This is one of two halves of a grease-packed case for a row of change gears on a field machine. Two shafts lie 127.5 mm apart on the joint plane; take the larger gears' shaft as x = 0. The gears sweep radii of 97.5 and 51 mm, and the row reaches 35 mm to each side of the plane. On each shaft sits a 47 x 12 mm bearing with its back 51.5 mm from the plane, and outside it a 40 x 7 mm lip seal. An 8 mm hanger bolts flat on one outer face, through M8 joint screws at (58, 100) and (152, 61). Gear forces reach 1.5 kN. Mud must stay out. Yearly need: 400 halves.

Loads are small: 1,500 / (47 x 12) = 2.7 MPa at a bearing seat. Casting and sealing decide the walls, not strength. A356, gravity die cast, gives a tight shell with 6 mm walls and 1.2 degrees of draft.

The cavity follows the two gear circles at 103 and 56 mm radius, at least 4 mm outside the teeth after draft. The half is 62 mm deep, which leaves 10.5 mm behind each bearing for the 7 mm seal and a 1 mm chamfer at its bore's mouth.

Both halves come from one die and one machining program. Three clear M8 holes have three tapped ones opposite them across the shaft line, so a half turned over fits its twin. The threads are drilled 34 mm deep, so that one screw length serves with and without the hanger. Two dowels locate the joint. The seats are bored from the joint side in one setting, with a small lead-in for pressing in the bearings. The seals go in from the outer face, where a sharp edge on their 40 mm bores could shave a seal's rim and let mud past. Each of these edges therefore has a chamfer 1 mm deep at 20 degrees to the bore's axis, cut through the bore with a back-chamfering tool in the same setting.

The part in CadQuery (millimetres):

```python
"""Spacing case half."""

import math
import cadquery as cq

FINAL_MODULE, FINAL_TEETH = 3, (17, 68)
FINAL_CENTRES = FINAL_MODULE * sum(FINAL_TEETH) / 2
SPACING_DEPTH = 62
STOCK, CAST_DRAFT, CAST_WALL, CAST_FILLET, LEAD_IN = 2, 1.2, 6, 3, 0.8
SEAL_LEAD_IN = 1, 20  # depth of the chamfer at a seal bore's mouth, and its angle to the bore's axis
M7 = 0.012
SPACING_PAIRS = [(22, 63), (24, 61), (26, 59), (29, 56), (32, 53)]
SPACING_PITCH = 14
SPACING_WASHER = 4.5
CLEAR = {3: 3.4, 4: 4.5, 5: 5.5, 6: 6.6, 8: 9, 10: 11, 12: 13.5}

SPACING_ROW = len(SPACING_PAIRS) * SPACING_PITCH / 2
SPACING_SEAT = SPACING_ROW + SPACING_WASHER + 12  # from the joint face to the backs of the bearings
LOBES = 103, 56  # radii round the two shafts
SCREWS, SCREW = [(-58, 96), (58, -100), (152, -61)], 8
DOWELS = [(-113, 0), (194, 0)]
BOSS, BOSS_TOP = 64, 12.5 - SPACING_SEAT
BEARING, SEAL = 47 - M7, 40


def opposite(points):
    return [(x, -y) for x, y in points]


def hull(grow):
    """The band drawn tight round both lobes, at the die's parting."""
    a, b = (r + grow for r in LOBES)
    t = math.acos((a - b) / FINAL_CENTRES)
    c, s = math.cos(t), math.sin(t)
    return (
        cq.Workplane("XY", origin=(0, 0, STOCK))
        .moveTo(a * c, a * s)
        .threePointArc((-a, 0), (a * c, -a * s))
        .lineTo(FINAL_CENTRES + b * c, -b * s)
        .threePointArc((FINAL_CENTRES + b, 0), (FINAL_CENTRES + b * c, b * s))
        .close()
        .val()
    )


def eared(grow, ears, ear):
    """A case's outline with its screw bosses blended in."""
    band = cq.Face.makeFromWires(hull(grow))
    circles = cq.Workplane("XY", origin=(0, 0, STOCK)).pushPoints(ears).circle(ear).vals()
    bosses = [cq.Face.makeFromWires(w) for w in circles]
    outline = band.fuse(*bosses).clean().Faces()[0]
    sharp = [
        v for v in outline.Vertices()
        if band.distance(v) < 1e-4 and any(b.distance(v) < 1e-4 for b in bosses)
    ]
    return outline.fillet2D(4, sharp).outerWire()


def drafted(wire, floor):
    """A body that narrows from the die's parting, at z = STOCK, down to floor."""
    return cq.Workplane(obj=wire).toPending().extrude(floor - STOCK, taper=CAST_DRAFT)


def case_casting():
    """As cast: the joint face at z = 0 carries stock, and the back lies at -depth."""
    floor = CAST_WALL - SPACING_DEPTH
    ears = SCREWS + opposite(SCREWS) + DOWELS
    slope = math.tan(math.radians(CAST_DRAFT))
    pocket = drafted(hull(0), floor)
    for x in (0, FINAL_CENTRES):
        boss = cq.Solid.makeCone(
            BOSS / 2 + (STOCK - floor) * slope,
            BOSS / 2 + (STOCK - BOSS_TOP) * slope,
            BOSS_TOP - floor,
            cq.Vector(x, 0, floor),
        )
        pocket = pocket.cut(cq.Workplane(obj=boss))
    pocket = pocket.faces("<Z").edges().fillet(CAST_FILLET)
    return drafted(eared(CAST_WALL, ears, SCREW + 3), -SPACING_DEPTH).cut(pocket)


def seat(x):
    """A bearing's seat and the seal's bore below it, with a chamfer at each mouth."""
    deep, angle = SEAL_LEAD_IN
    flare = deep * math.tan(math.radians(angle))
    return (
        cq.Workplane("XZ", origin=(x, 0, 0))
        .polyline([
            (0, -SPACING_DEPTH),
            (SEAL / 2 + flare, -SPACING_DEPTH),
            (SEAL / 2, deep - SPACING_DEPTH),
            (SEAL / 2, -SPACING_SEAT),
            (BEARING / 2, -SPACING_SEAT),
            (BEARING / 2, BOSS_TOP - LEAD_IN),
            (BEARING / 2 + LEAD_IN, BOSS_TOP),
            (0, BOSS_TOP),
        ])
        .close()
        .revolve(360, (0, 0, 0), (0, 1, 0))
    )


def make_spacing_case_half():
    """The seals are pressed in from the outer face, past a chamfer that spares their rims.

    Two halves, one turned over about x, make a case: each screw passes one half and is tapped in the other.
    """
    stock = cq.Workplane("XY").box(600, 600, 2 * STOCK, centered=(True, True, False))
    return (
        case_casting()
        .cut(stock)
        .cut(seat(0))
        .cut(seat(FINAL_CENTRES))
        .pushPoints(SCREWS).hole(CLEAR[SCREW], SPACING_DEPTH)
        .pushPoints(opposite(SCREWS)).hole(SCREW, 4.25 * SCREW)
        .pushPoints(DOWELS).hole(6, 12)
    )


result = make_spacing_case_half()
```
